Two ball bearings on a gear shaft must be kept apart, and a hub must be pressed onto the shaft's end without loading their balls.

The bearings are 15 mm bore, 35 mm outside. Their inner rings are 21.4 mm across at the faces and have 0.3 mm chamfers. The facing sides stand at 0 and 39 mm along the shaft. The shaft is 15.01 mm at the bearings. The hub bears on the outer side of the second inner ring and needs about 10 kN to go home; the first ring rests on a shoulder.

Circlips in the surrounding bore reach inward to 26 mm diameter. The part turns with the shaft, in a greased and sealed space. One per drive, 3,000 a year.

The press force has to pass from one inner ring to the other, so the part is a plain tube, 39 mm long, that touches nothing else. Its outside is 20 mm: less than the rings' 21.4 mm, so it stays off the seals, and well inside the circlips.

The bore is 15.1 mm. That slides over the 15.01 mm journal yet keeps the tube central on the rings. Its chamfered ends bear on 102 mm², so 10 kN gives about 98 MPa, which C45 takes without being hardened.

It is turned from tube and faced to length, since its length sets the bearings' spacing. Both ends have 0.3 mm chamfers inside and out, which still leaves nearly 2 mm of flat face against each ring.

CAD program (CadQuery, mm):

```python
"""Bearing sleeve."""

import cadquery as cq

INPUT_BEARING = (15, 35, 11)
SLEEVE_D = 20
CARTRIDGE_X = -65
REAR_BEARING_X = -115

SLEEVE_X = CARTRIDGE_X - INPUT_BEARING[2]
SLEEVE_L = SLEEVE_X - REAR_BEARING_X

result = (
    cq.Workplane("XY")
    .circle(SLEEVE_D / 2)
    .circle((INPUT_BEARING[0] + 0.1) / 2)
    .extrude(SLEEVE_L)
    .edges("%CIRCLE")
    .chamfer(0.3)
)
```
